The filter lid of our pool robot is pale, and the body's two raised crests are dark. Please design the dark ridge that carries those crests on across the lid and joins them round its front.

Origin: robot centre at floor level, y toward the lid's front. The body ends at y 44, where its crests stand at z 229.4, from about x 73.5 to 88 on each side. The lid's top is an arch along x, radius 254, crest at z 227. A U-shaped land is free on it: the outer edge reaches x ±103 and y 136.5, the inner edge x ±57.5 and y 92.5. Four wells, 8 mm wide, sink into the land at (±82, 62) and (±60, 109). Their floors are at z 214.5 and 197.5, each with a 4.1 mm hole open from below.

It meets hands, sun and pool water, and must not trap water. Two per robot make 40,000 a year.

A second colour on a curved lid is simplest as a separate moulding, and ASA keeps a dark colour outdoors. The ridge is a U whose legs meet the body's crests at y 44.8, leaving a small gap to the body.

Its top follows an arch of radius 260 with its crest at z 233, about 6 mm above the lid and level with the crests. Both flanks slope, from about 44 mm wide at the foot of a leg to 21 mm at the top. The slope sheds knocks and gives the mould its draft.

A solid ridge would sink as it cooled, so it is hollowed from below to a skin of about 2.3 mm on top, which thins to 1.9 mm on the legs' outer slopes and 1.4 mm on the front one. The legs' ends stay open toward the body, but water cannot drain there: the lid falls some 34 mm from them to the ridge's front. With a closed front the hollow would keep some 30 ml when the robot leaves the pool. So a notch 6 mm wide and 3 mm high runs through the ridge's foot at the middle of the front, the lowest point; the open ends let the air in. The notch's top follows the lid's slope, since a level one would leave only 1.2 mm over the lid at the inside.

Four 7.5 mm bosses reach down into the lid's wells and locate the ridge. Each has a cored hole 8.7 mm deep for a 3.5 mm screw from inside the lid, so no fastener shows. From a boss's end to the visible face is about 11 mm, so the hole stops short of it.

The model, in CadQuery:

```python
"""Lid crown. The dark U-shaped ridge on a lid."""

import math
import cadquery as cq

LEAST_DRAFT = 0.6
PILOT = {2.9: 2.3, 3.5: 2.8, 4.2: 3.4}  # cored holes for ISO 7049 screws in plastics
BOSS_D = 7.5
PLATEAU = (227, 254)
CREST = (233, 260)
SPINE_HALF = 44
CROWN_FOOT = (102.5, 93, 123, 136, 10)
CROWN_TOP = (95, 84, 121, 132.3, 5)
CROWN_INNER_TOP = (73.5, 64, 97, 104.5, 5)
CROWN_INNER_FOOT = (58, 54, 87, 93, 7)
LID_GAP = 0.8
CROWN_SCREWS = [(82, 62, 214.5), (60, 109, 197.5)]  # x, y, z of the boss's end
CROWN_DRAIN = (6, 3)  # a notch in the front's foot lets the water out of the hollow: width, height over the lid


def tan(degrees):
    return math.tan(math.radians(degrees))


def both(points):
    """Points and their mirror images in x."""
    return [(s * p[0], *p[1:]) for p in points for s in (1, -1)]


def peg(d, start, length, draft):
    """An upright round of diameter d at start that narrows upward by the draft."""
    return cq.Workplane(obj=cq.Solid.makeCone(d / 2, d / 2 - length * tan(draft), length, cq.Vector(*start)))


def cored(d, mouth, depth):
    """A cored hole with draft, of diameter d half way down."""
    return peg(d + depth * tan(LEAST_DRAFT), mouth, depth, LEAST_DRAFT)


def arch_z(arch, y):
    return arch[0] - arch[1] + math.sqrt(arch[1] ** 2 - y ** 2)


def arched(arch, under=0.0):
    """All that lies below an arch."""
    plane = cq.Plane(origin=(-190, 0, arch[0] - arch[1]), xDir=(0, 0, -1), normal=(1, 0, 0))
    return cq.Workplane(plane).circle(arch[1] - under).extrude(380)


def lid_line(outline, back):
    """The five runs of an outline on the lid, each as points in plan, from the spine round the front and back."""
    x_back, x, y, y_front, blend = outline
    x_back += (x - x_back) * (back - SPINE_HALF) / (y - SPINE_HALF)
    bow = lambda u: cq.Vector(u, y_front - (y_front - y) * (u / x) ** 2, 0)
    start, corner, reach = cq.Vector(x_back, back, 0), cq.Vector(x, y, 0), x - blend
    first = corner + (start - corner).normalized() * blend
    slope = 2 * (y_front - y) * reach / x ** 2
    knee = corner + (corner - start) * ((bow(reach).y - slope * blend - y) / (y - back))
    steps = [k / 6 for k in range(7)]
    side = [start + (first - start) * t for t in steps]
    turn = [first * (1 - t) ** 2 + knee * (2 * t * (1 - t)) + bow(reach) * (t * t) for t in steps]
    front = [bow(reach * (1 - 2 * t)) for t in steps]
    return [side, turn, front, *([cq.Vector(-p.x, p.y, 0) for p in run[::-1]] for run in (turn, side))]


def bank(foot, top, past=(0.2, 0.2), back=30):
    """A solid whose flank slopes from one outline on the lid to another and is upright above and below. Each is (outline, arch, height over the arch)."""
    low, high = (
        [[cq.Vector(p.x, p.y, arch_z(arch, p.y) + h) for p in run] for run in lid_line(outline, back)]
        for outline, arch, h in (foot, top)
    )

    def wire(t, z=None):
        runs = [[a + (b - a) * t for a, b in zip(*pair)] for pair in zip(low, high)]
        runs = [[cq.Vector(p.x, p.y, z or p.z) for p in run] for run in runs]
        edges = [cq.Edge.makeSpline(run, parameters=list(range(7))) for run in runs]
        return cq.Wire.assembleEdges([*edges, cq.Edge.makeLine(runs[-1][-1], runs[0][0])])

    wires = [wire(-past[0], 140), wire(-past[0]), wire(1 + past[1]), wire(1 + past[1], 260)]
    return cq.Workplane(obj=cq.Solid.makeLoft(wires, True))


def crown_form():
    outer = bank((CROWN_FOOT, PLATEAU, 0.7), (CROWN_TOP, CREST, 0), past=(0, 0.2))
    inner = bank((CROWN_INNER_FOOT, PLATEAU, 0.7), (CROWN_INNER_TOP, CREST, 0), past=(0, 0.2), back=25)
    return outer.intersect(arched(CREST)).cut(inner)


crown = crown_form()
spine = cq.Workplane("XY", origin=(-120, 0, 130)).box(240, SPINE_HALF + LID_GAP, 120, centered=False)
part = crown.cut(arched(PLATEAU, -0.02)).cut(spine)
part = part.cut(crown.translate((0, -0.5, -2.3)))

drain = (
    cq.Workplane("XY", origin=(0, CROWN_FOOT[3] - 3, 185))
    .rect(CROWN_DRAIN[0], 10)
    .extrude(11, taper=LEAST_DRAFT)
    .intersect(arched(PLATEAU, -CROWN_DRAIN[1]))
)
part = part.cut(drain)

for screw in both(CROWN_SCREWS):
    part = part.union(peg(BOSS_D, screw, 20, -LEAST_DRAFT).intersect(arched(CREST, 1)))
for screw in both(CROWN_SCREWS):
    part = part.cut(cored(PILOT[3.5], screw, 8.7))

result = part
```
